Cross-member at the foot of a rack's front or rear frame, 6,000 a year. Datum: the middle of its top face.

- Two posts stand on top, each 100 mm front to back, with outer faces 270 mm out.
- Under each end is a runner, 58 mm wide, centred 267 mm out, its top 25 mm down. The beam slides along the runners when the rack's depth is changed and must stay square to them.
- Inside each post a spigot passes down through this part: a 3 mm hat section, 60 mm wide and 23.7 mm deep, its back 268 mm out and its crown towards the middle.
- It stands on a plate 80 x 125 x 6 mm, lying on the runner's top and reaching from 203 to 283 mm out. Both join this part permanently, from below.

The posts must never stand closer together than drawn. Each foot brings 2,800 N down and 96 N m sideways. Indoor use.

The weight goes almost straight down into the runners; the sideways moment is what needs depth. I fold a 570 x 130 mm deck from 2 mm S235, with skirts all round. They are 25 mm deep over the runners and 55 mm between them.

The deep skirts are 473 mm long in a 476 mm gap, so they also guide the beam when it is moved. The shallow step would be the weak place, but the 6 mm plate bridges it, and the skirts leave 126 mm inside for its 125 mm width.

The two deck slots follow the spigot's hat shape. Their inner edges touch the spigot and the 0.6 mm of play lies outward, so the posts can only stand wider, never closer. Blanking cuts outline and slots together. The top edges are bevelled 10 mm, and the corner mitres are welded and dressed.

The model, in CadQuery:

```python
"""Bottom beam."""

from math import cos, radians, sin, tan
import cadquery as cq

FRAME_W = 540
T = 2
HEAVY_T = 3
PLAY = 0.4  # a side, between folded edges and between pieces that nest
RUNNER_W = 58
RUNNER_X = 267
BEAM_L, BEAM_W, BEAM_H, BEVEL, SKIRT_H = 570, 130, 25, 10, 55
SKIRT_L = 2 * RUNNER_X - RUNNER_W - 3  # hangs between the runners
SPIGOT_PLAY = 0.7
TANG_W = 60
TANG_PLAY = 0.3
GROOVE_W = 32
GROOVE_D = 22
HAT_WALL, HAT_CROWN = GROOVE_W / 2 + SPIGOT_PLAY + HEAVY_T / 2, GROOVE_D - T + SPIGOT_PLAY + HEAVY_T / 2


def setback(angle, t=T):
    """From the sharp outside corner of a bend to where its radius starts."""
    return 2 * t * tan(radians(angle / 2))


def mitred(half, angle, rise):
    """A sloping panel that widens from `half` until it meets its neighbour in a mitre."""
    length = rise / sin(radians(angle)) - setback(angle) - setback(90 - angle)
    half += T * sin(radians(angle)) - PLAY
    return [(half, 0), (half + length * cos(radians(angle)), length)]


BEAM_TOP = (BEAM_L / 2 - BEVEL - setback(45), BEAM_W / 2 - BEVEL - setback(45))
SIDE_BEVEL, END_BEVEL = mitred(BEAM_TOP[0], 45, BEVEL), mitred(BEAM_TOP[1], 45, BEVEL)
STEP_L, SKIRT_DROP = BEAM_H - BEVEL - setback(45), SKIRT_H - BEVEL - setback(45)
BEAM_SIDES = [(45, SIDE_BEVEL), (45, [(SIDE_BEVEL[1][0], 0), (BEAM_L / 2, T), (BEAM_L / 2, STEP_L), (SKIRT_L / 2, STEP_L), (SKIRT_L / 2, SKIRT_DROP)])]
BEAM_ENDS = [(45, END_BEVEL), (45, [(END_BEVEL[1][0], 0), (END_BEVEL[1][0], STEP_L)])]


def flanges(sheet, root, half, row, t):
    """Folds a row of flanges down from an edge, 2 x half long, that lies on the x axis of `root`."""
    for angle, outline in row:
        half = min(half, outline[0][0])
        edge = cq.Plane(root * cq.Location((0, 0, 0), (1, 0, 0), 90))
        bend = (
            cq.Workplane(edge)
            .moveTo(0, -t / 2)
            .rect(2 * half, t)
            .revolve(angle, (0, -2 * t, 0), (-1, -2 * t, 0))
        )
        root = root * cq.Location((0, 0, -2 * t), (1, 0, 0), -angle) * cq.Location((0, 0, 2 * t))
        panel = (
            cq.Workplane(cq.Plane(root))
            .polyline(outline + [(-x, y) for x, y in outline[::-1]])
            .close()
            .extrude(-t)
        )
        sheet = sheet.union(bend).union(panel)
        half, length = outline[-1]
        root = root * cq.Location((0, length, 0))
    return sheet


def folded(top, sides, ends, t=T):
    """A flat top, its face on z = 0 and its length along x, with flanges on its sides and ends."""
    sheet = cq.Workplane("XY", origin=(0, 0, -t)).box(2 * top[0], 2 * top[1], t, centered=(True, True, False))
    for turn in (0, 180):
        side = cq.Location((0, 0, 0), (0, 0, 1), turn) * cq.Location((0, top[1], 0))
        end = cq.Location((0, 0, 0), (0, 0, 1), turn + 90) * cq.Location((0, top[0], 0))
        sheet = flanges(sheet, side, top[0], sides, t)
        sheet = flanges(sheet, end, top[1], ends, t)
    return sheet


def tang_slot():
    """The slot in a deck for a spigot, as a solid to cut away."""
    grown = HEAVY_T / 2 + TANG_PLAY
    outline = [
        (HAT_WALL - grown, HAT_CROWN - grown),
        (HAT_WALL - grown, -TANG_PLAY),
        (TANG_W / 2 + TANG_PLAY, -TANG_PLAY),
        (TANG_W / 2 + TANG_PLAY, HEAVY_T + TANG_PLAY),
        (HAT_WALL + grown, HEAVY_T + TANG_PLAY),
        (HAT_WALL + grown, HAT_CROWN + grown),
    ]
    slot = cq.Workplane("XY").polyline(outline + [(-x, y) for x, y in outline[::-1]]).close().extrude(-T)
    # insides of the bends, outsides of the bends, then the corners of the tangs
    slot = (
        slot.edges("|Z")
        .filter(lambda e: abs(e.Center().x) < TANG_W / 2 and 0 < e.Center().y < HAT_CROWN)
        .fillet(HEAVY_T - TANG_PLAY)
    )
    slot = (
        slot.edges("|Z")
        .filter(lambda e: abs(e.Center().x) < TANG_W / 2 and not 0 < e.Center().y < HAT_CROWN)
        .fillet(2 * HEAVY_T + TANG_PLAY)
    )
    return slot.edges("|Z").filter(lambda e: abs(e.Center().x) > TANG_W / 2).fillet(TANG_PLAY)


beam = folded(BEAM_TOP, BEAM_SIDES, BEAM_ENDS)

# The inner edges of the slots keep the opening between the posts; the play lies outward.
for sx in (-1, 1):
    beam = beam.cut(
        tang_slot()
        .translate((0, -TANG_PLAY, 0))
        .rotate((0, 0, 0), (0, 0, 1), 90 * sx)
        .translate((sx * (FRAME_W / 2 - T), 0, 0))
    )

result = beam
```
